The motor pod at the end of a drone's arm is split along the arm tube's middle plane. You have the lower half. It closes the pod, clamps the tube, and comes off so that a crew can reach the motor plugs.

Datum: the rotor axis on the split plane, x outboard, depth measured away from the motor.

- The upper half is 37 mm across at the split and is bonded to the tube, so it takes the motor's loads.
- The tube is 16 mm outside and 14 mm inside, and ends at x = 2. It has a 3.1 mm hole in its lower wall at x = -8, to be used for setting the pod upright.
- Three 4 mm sleeves on a 14.3 mm radius, at 0, 120 and 240°, come through the split. Their 5.4 mm flanges bear at 5 mm depth, with M2.5 cap heads behind them.

Keep it light. Dusty fields; 1,800 a year.

A light shell with bosses, a peg and a tube seat, 1,800 times a year, is a moulding. PA6-GF30 is stiff enough for a 1.2 mm wall.

The cup is 37 mm across and 12 mm deep, with 1° of draft so that it leaves the mould. Its seat for the tube is 15.94 mm, a 0.06 mm grip. Inboard of x = 3 its rim stands 0.3 mm short of the split, so the halves touch only beyond the tube's end and the screws pull the cup onto the tube. A cross rib under the rotor axis supports the tube there.

A 3 mm peg at x = -8 reaches through the tube's wall and sets the pod's angle. Three 7.4 mm bosses have 4.1 mm holes for the sleeves, widening to 5.5 mm at 5 mm depth for the flanges and screw heads, which end up sunk inside the cup. The outer edge is rounded by 1 mm.

The part in FreeCAD (millimetres):

```python
"""Pod cup. Its peg clocks the pod on the tube. With the cup off, the motor's plugs are drawn out of the tube's end."""

import math

import FreeCAD as App
import Part
from FreeCAD import Vector

CLAMP_PLAY = 0.1
ARM_D = 16
POD_D = 37
POD_WALL = 1.2
POD_DRAFT = 1
CUP_H = 12
POD_EDGE = 1
POD_SCREW_R, POD_BOSS_D, POD_SEAT, POD_GRIP = 14.3, 7.4, 5, 0.06
POD_SCREWS = [(POD_SCREW_R * math.cos(math.radians(a)), POD_SCREW_R * math.sin(math.radians(a))) for a in (0, 120, 240)]
LIMITER_D = 4
LIMITER_LIP_D = 5.4
TUBE_PAST = 2
PEG_X = -8
PEG_D = 3
PEG_H = 4.2
POD_GAP, POD_HEEL_X = 0.3, 3


def draft(height):
    """How far a drafted wall leans over a height."""
    return height * math.tan(math.radians(POD_DRAFT))


def pod_skin(height):
    """The outside of a pod half, rising from the split at z = 0."""
    return Part.makeCone(POD_D / 2, POD_D / 2 - draft(height), height)


def tube_seat(d):
    """Half a cylinder on the split, from the rim to the tube's end."""
    r = d / 2
    left, top, right = Vector(TUBE_PAST, -r, 0), Vector(TUBE_PAST, 0, r), Vector(TUBE_PAST, r, 0)
    outline = Part.Wire([Part.Arc(left, top, right).toShape(), Part.LineSegment(right, left).toShape()])
    return Part.Face(outline).extrude(Vector(-POD_D, 0, 0))


def pod_pins(height):
    """The holes for the sleeves, which fit at the split."""
    r = (LIMITER_D + CLAMP_PLAY) / 2
    return [Part.makeCylinder(r, height, Vector(x, y, 0)) for x, y in POD_SCREWS]


def saddle_rib(height):
    """The rib across the cup, thicker towards the roof."""
    outlines = []
    for z in (0, height):
        x, y = POD_WALL / 2 + draft(z), POD_D / 2 + draft(z)
        outlines.append(Part.makePolygon([
            Vector(-x, -y, z), Vector(x, -y, z), Vector(x, y, z), Vector(-x, y, z), Vector(-x, -y, z)]))
    return Part.makeLoft(outlines, True, True)


def cup_room():
    """The hollow of the cup, between wall, bosses and saddle rib, with the seat for the tube.
    The halves meet only outboard of the heel, so that the screws draw the cup onto the tube."""
    height = CUP_H - POD_WALL
    r = POD_D / 2 - POD_WALL
    room = Part.makeCone(r, r - draft(height), height)
    bosses = [Part.makeCone(POD_BOSS_D / 2, POD_BOSS_D / 2 + draft(height), height, Vector(x, y, 0))
              for x, y in POD_SCREWS]
    room = room.cut(bosses + [saddle_rib(height)])
    gap = Part.makeBox(POD_D, 2 * POD_D, POD_GAP, Vector(POD_HEEL_X - POD_D, -POD_D, 0))
    return room.multiFuse([tube_seat(ARM_D - POD_GRIP), gap]).removeSplitter()


half = pod_skin(CUP_H)
half = half.makeFillet(POD_EDGE, [e for e in half.Edges if e.CenterOfMass.z > CUP_H - 0.01])
half = half.cut(cup_room())

peg = Part.makeCone(PEG_D / 2, PEG_D / 2 - draft(PEG_H), PEG_H,
                    Vector(PEG_X, 0, CUP_H - POD_WALL), Vector(0, 0, -1))
half = half.fuse(peg).removeSplitter()

lip_r = (LIMITER_LIP_D + CLAMP_PLAY) / 2
lips = [Part.makeCone(lip_r, lip_r + draft(CUP_H), CUP_H, Vector(x, y, POD_SEAT)) for x, y in POD_SCREWS]
half = half.cut(pod_pins(POD_SEAT)).cut(lips)

result = half.removeSplitter()
Part.show(result)
```
